A palletizing robot turns on a slewing ring, and this part joins the ring to a welded drum pedestal. Datum: centre of the top face, x forward.
- Fits the drum's 590 mm bore and is welded there.
- Carries and centres the ring's outer race: foot 495 mm outside, 402 inside, twenty M16 screws on a 457 circle, 22 mm of thread below the race.
- Static tilting moment 4.5 kN m.
- Leaves 200 mm free on centre for twisting cables.
- A stop lever stands at x = -125 to -100 and sweeps y = ±80 through the full depth.
- Holds a home switch by two M4 screws at (128, ±14) and two M12 x 1 switch bodies at (-141, ±21).
- Two shock-absorber brackets, 90 x 20 mm, are welded underneath, centred at (-112.5, ±112).
- Grease and water inside the race must drain.
- 100 a year.

The race needs a flat seat, and welding into the drum will warp any plate. So I laser-cut a 25 mm S235 disc, weld it in, and only then mill the seat and tap the ring's holes. The disc is 588 mm across, which leaves 1 mm all round in the drum for the weld to bridge. At 589.8 mm it would have 0.1 mm, which is too tight: a laser holds about 0.5 mm in plate this thick, and a rolled drum is no truer.

The seat is a recess 1.5 mm deep and 495.2 mm across, so it centres the race. It leaves 23.5 mm for the M16 threads, enough for the 22 mm of screw. The tilting moment pulls the worst screw with 4 x 4,500/(20 x 0.457) = 2.0 kN, which is light for M16.

The cable way is a 216 mm bore. A rectangular way runs into it, 176 mm wide and out to x = -129. It clears the lever by 8 mm at each end of its sweep and 4 mm behind. Four 6.6 mm holes on a 394 circle are the drains. The recess starts at 396 mm and the race at 402, so a groove 3 mm wide and 1.5 mm deep runs round inside the race. Drains on a 320 circle would end 34.7 mm short of it and leave it full of water. These reach out to 400.6 mm: they cut 2.3 mm into the groove and stop 0.7 mm short of the race.

CAD program (CadQuery, mm):

```python
"""Ring flange. The origin is the centre of the underside; the top face, the brief's datum, is at z = 25."""

import cadquery as cq

PITCH = {4: 0.7}
CLEARANCE = {6: 6.6}
DRUM_D = 610
DRUM_T = 10
FLANGE_D = DRUM_D - 2 * DRUM_T - 2  # 1 all round, for the weld to bridge
FLANGE_T = 25
CABLE_BORE, SEAT_DEPTH, DRAIN_CIRCLE = 216, 1.5, 394  # the drains cut into the groove inside the race
RING_FOOT_D = 495
RACE_D = 400
OUTER_CIRCLE = 457
RING_SCREWS = 20
FLANGE_SEAT = (RACE_D - 4, RING_FOOT_D + 0.2)
STOP_R = 128
END_SWITCHES = [(-141, -21), (-141, 21)]
SLEW_STOP_WAY = (129, 176)
SENSOR_SCREWS = 28
ROUND_SWITCH_D = 12


def blind_tapped(d, depth):
    """The cutter for a blind tapped hole, down from the origin."""
    # the tap drill runs two pitches past the thread
    core, floor = (d - PITCH[d]) / 2, depth + 2 * PITCH[d]
    return (
        cq.Workplane("XZ")
        .polyline([(0, 0), (d / 2, 0), (d / 2, -depth), (core, -depth), (core, -floor), (0, -floor - 0.6 * core)])
        .close()
        .revolve(360, (0, 0), (0, 1))
    )


# way for the lines and the slew stop
slew_stop_way = (
    cq.Workplane("XY", origin=(-SLEW_STOP_WAY[0], 0, 0))
    .box(*SLEW_STOP_WAY, FLANGE_T, centered=(False, True, False))
    .edges("|Z and <X")
    .fillet(8)
)

seat = (
    cq.Workplane("XY", origin=(0, 0, FLANGE_T))
    .circle(FLANGE_SEAT[1] / 2)
    .circle(FLANGE_SEAT[0] / 2)
    .extrude(-SEAT_DEPTH)
)

piece = (
    cq.Workplane("XY")
    .circle(FLANGE_D / 2)
    .circle(CABLE_BORE / 2)
    .extrude(FLANGE_T)
    .cut(slew_stop_way)
    .cut(seat)
    .faces(">Z")
    .workplane(origin=(0, 0, FLANGE_T))
    .polarArray(OUTER_CIRCLE / 2, 0, 360, RING_SCREWS)
    .hole(16)
    .pushPoints(END_SWITCHES)
    .hole(ROUND_SWITCH_D)
    .polarArray(DRAIN_CIRCLE / 2, 0, 360, 4)
    .hole(CLEARANCE[6])
)

sensor_hole = blind_tapped(4, 8)
for y in (-SENSOR_SCREWS / 2, SENSOR_SCREWS / 2):
    piece = piece.cut(sensor_hole.translate((STOP_R, y, FLANGE_T)))

result = piece
```
